We need the plate that closes the rear of a small tracked robot's frame, carries equipment and holds the rear bogie's two pivots. 1,000 a year.

Datum: x from the robot's middle, y from its centre line, z from the plate's top.
- Two rails below, y 40 to 45 each side, tops at z -2, M3 threads at x 64 and 103, y ±42.5.
- Pivot sleeves at x 90, z -30: spigot 6.04 x 1.9 long, collar 12, facing outward at y ±49.
- M3 stop posts at x 109.3, z -8.4, and M3 stop screws at x 70, z -18. No spanner reaches behind them.
- Bogie nut heads sweep past at y ±49.5; the bogie floats 0.3 mm to either side.
- A clip screw on the left rail, x 93, z -8, needs a key from outside.
- Servo, centred at x 54.5: body 40 x 20, screws 49.5 x 10.

Load: 10 N of equipment; about 1,000 N on a stop post in a landing (estimate), spread over y 51 to 55. Users want openings for straps and cables.

One bent sheet can be both equipment plate and pivot bracket, so I use 2 mm 5052, laser-cut and folded down at both sides. The inner bend radius of 2 mm puts each flange 2 mm off the rail, which leaves room for the heads of self-clinching M3 nuts in the 4.2 mm holes. The outer face lands at y 49, 0.5 mm inside the passing nut heads. The bogie's float leaves 0.2 mm of that, and the heads can rub once the flanges measure more than 98.2 mm over their outer faces, so that width is checked after bending.

A nut's shank fills only 0.9 mm of its hole, so a landing presses 1,000 N on 4.2 x 0.9 mm: 265 MPa, which a drop test must confirm. The blow also pushes the post up at y 53 on average, 8 mm outside the bend's inner end at y 45, and bends the sheet there with 8 N m. If the 18 mm of bend above the post took all of that, it would see 8,000 / (18 x 2² / 6) = 667 MPa, over three times the sheet's yield of about 195 MPa. The lug side shares the load, but the drop test must also show that the flange stays straight; if it does not, the sheet must be thicker. It can't grow outward, where the nut heads pass, so the rails must then move inward and down by as much. The flange drops to a lug at z -37, which supports the whole 12 mm collar. Its 6 mm H7 holes are reamed after bending, so that scatter in the folds does not move the pivot axis. The four holes for the rail screws end 0.8 mm from a bend and the two for the stop posts' nuts 2.3 mm from it. Folding would pull them out of round, so these six are not laser-cut but drilled after bending.

A tongue runs forward to x 22, because the servo's front screws at x 29.75 would otherwise have no sheet under them. Each flange has a window from x 77 to 96, where the key reaches the clip screw. Long slots, two ovals and an end window take straps and cables.

The part in CadQuery (millimetres):

```python
"""Rear deck."""

import math

import cadquery as cq

SHEET, BEND_R = 2, 2
M3_HOLE, SMALL_HOLE = 3.4, 2.5
RAIL_T = 5
RAIL_Y = 40
RAIL_OUT = RAIL_Y + RAIL_T
DECK_SCREW_X = (64, 103)
DECK_SCREW_Y = RAIL_Y + RAIL_T / 2
FLANGE_Y = RAIL_OUT + BEND_R  # inner face of a deck's flange
FLANGE_TOP = -SHEET - BEND_R
FLANGE_X, FLANGE_LOW, FLANGE_KNEE = (53.5, 114), -23, 77
FLANGE_WINDOW_X, FLANGE_WINDOW_Y, FLANGE_WINDOW_Z = (77, 96), RAIL_OUT - 1, -11
FLANGE_SMALL_HOLES = ((57, -19.5), (67.5, -11.5))
DECK_SLOT_L, DECK_SLOT_W, DECK_SLOT_Y = 40, 10, 23
DECK_SMALL_D, DECK_SMALL_Y, DECK_LARGE_D, DECK_LARGE_Y = 3, 8.5, 4, (18, 33)
DECK_END_Y, DECK_WINDOW_W = 41, 18
REAR_START, REAR_SHOULDER, REAR_END, REAR_NOSE = 49.5, 121, 138, 141
REAR_TONGUE_X, REAR_TONGUE_Y = 22, 20
REAR_SLOT_X, REAR_SMALL_X, REAR_LARGE_X, REAR_WINDOW_L = 99, (93, 111), 132.5, 10
REAR_OVAL_X, REAR_OVAL_L, REAR_OVAL_W = 64, 11, 8
SERVO_X, SERVO_L, SERVO_W, SERVO_HOLES = 54.5, 41, 20.5, (49.5, 10)  # opening and M3 holes for a standard 40 x 20 hobby servo
PIVOT_X, PIVOT_Z, LUG_R = 90, -30, 7
NOSE_UP = 20
PLATE_TOP = 11
ANCHOR_U = 25.5
HEAD_D = 5.5  # of an M3 cap screw, and of the round stops
STOP_X = 70
STOP_Z = -18
CLINCH_D = 4.2  # shank of an M3 self-clinching nut
PIVOT_HOLE = 6  # H7


def on_frame(u, v, tilt=NOSE_UP):
    """x and z of a point of the rear bogie."""
    c, s = math.cos(math.radians(tilt)), math.sin(math.radians(tilt))
    return PIVOT_X + u * c - v * s, PIVOT_Z + u * s + v * c


ANCHOR_X, ANCHOR_Z = on_frame(ANCHOR_U, PLATE_TOP + HEAD_D / 2)  # the stop post, which the bogie meets at the top of its swing


def both_sides(half):
    """An outline that is symmetric about the x axis, from its points at positive y."""
    return half + [(x, -y) for x, y in reversed(half)]


def rounded_openings(points, length, width, radius):
    """Cutters for rectangular openings with rounded corners in the deck's top."""
    return cq.Workplane("XY").pushPoints(points).rect(length, width).extrude(-SHEET).edges("|Z").fillet(radius)


def rear_top():
    outline = [(REAR_TONGUE_X, 10), (REAR_TONGUE_X + 4, REAR_TONGUE_Y), (REAR_START - 4, REAR_TONGUE_Y), (REAR_START, REAR_TONGUE_Y + 4),
               (REAR_START, RAIL_OUT), (REAR_SHOULDER, RAIL_OUT), (REAR_SHOULDER, DECK_END_Y), (REAR_END, DECK_END_Y), (REAR_END, 28), (REAR_NOSE, 12)]
    return (
        cq.Workplane("XY")
        .polyline(both_sides(outline)).close()
        .extrude(-SHEET)
        .edges("|Z").fillet(1.5)
        .cut(rounded_openings(both_sides([(REAR_SLOT_X, DECK_SLOT_Y)]), DECK_SLOT_L, DECK_SLOT_W, 3.5))
        .cut(rounded_openings([(REAR_LARGE_X, 0)], REAR_WINDOW_L, DECK_WINDOW_W, 4))
        .cut(rounded_openings([(SERVO_X, 0)], SERVO_L, SERVO_W, 1))
        .pushPoints(both_sides([(x, DECK_SMALL_Y) for x in REAR_SMALL_X])).hole(DECK_SMALL_D)
        .pushPoints(both_sides([(REAR_LARGE_X, y) for y in DECK_LARGE_Y])).hole(DECK_LARGE_D)
        .pushPoints(both_sides([(REAR_OVAL_X, DECK_SLOT_Y)])).slot2D(REAR_OVAL_L, REAR_OVAL_W).cutThruAll()
        .pushPoints(both_sides([(SERVO_X + i * SERVO_HOLES[0] / 2, SERVO_HOLES[1] / 2) for i in (-1, 1)])).hole(M3_HOLE)
        .pushPoints(both_sides([(x, DECK_SCREW_Y) for x in DECK_SCREW_X])).hole(M3_HOLE)
    )


def deck_flange():
    """A deck's side flange, at positive y, with the lug for the pivot."""
    start, end = FLANGE_X
    return (
        cq.Workplane("XZ", origin=(0, FLANGE_Y, 0))
        .polyline([(start, FLANGE_TOP), (start, FLANGE_LOW), (FLANGE_KNEE, FLANGE_LOW), (PIVOT_X - LUG_R, PIVOT_Z - LUG_R),
                   (PIVOT_X + LUG_R, PIVOT_Z - LUG_R), (end, ANCHOR_Z - 6), (end, FLANGE_TOP)])
        .close()
        .extrude(-SHEET)
        .edges("|Y").edges("<Z").fillet(LUG_R - 1)
        .edges("|Y")
        .edges(cq.selectors.BoxSelector((start - 1, 0, FLANGE_LOW - 1), (end + 1, FLANGE_Y + 2 * SHEET, ANCHOR_Z)))
        .fillet(3)
        .pushPoints(FLANGE_SMALL_HOLES).hole(SMALL_HOLE)
        .pushPoints([(STOP_X, STOP_Z), (ANCHOR_X, ANCHOR_Z)]).hole(CLINCH_D)
        .pushPoints([(PIVOT_X, PIVOT_Z)]).hole(PIVOT_HOLE)
    )


def deck_bend():
    """The right-angled bend between the deck's top and its flange at positive y."""
    start, end = FLANGE_X
    y, z = RAIL_OUT, FLANGE_TOP
    outer = BEND_R + SHEET
    c = math.sqrt(0.5)
    return (
        cq.Workplane("YZ", origin=(start, 0, 0))
        .moveTo(y, z + BEND_R)
        .lineTo(y, z + outer)
        .threePointArc((y + outer * c, z + outer * c), (y + outer, z))
        .lineTo(y + BEND_R, z)
        .threePointArc((y + BEND_R * c, z + BEND_R * c), (y, z + BEND_R))
        .close()
        .extrude(end - start)
    )


side = deck_bend().union(deck_flange())
windows = (
    cq.Workplane("XY")
    .pushPoints(both_sides([(sum(FLANGE_WINDOW_X) / 2, FLANGE_WINDOW_Y + 5)]))
    .rect(FLANGE_WINDOW_X[1] - FLANGE_WINDOW_X[0], 10)
    .extrude(FLANGE_WINDOW_Z)
)

result = rear_top().union(side).union(side.mirror("XZ")).cut(windows)
```
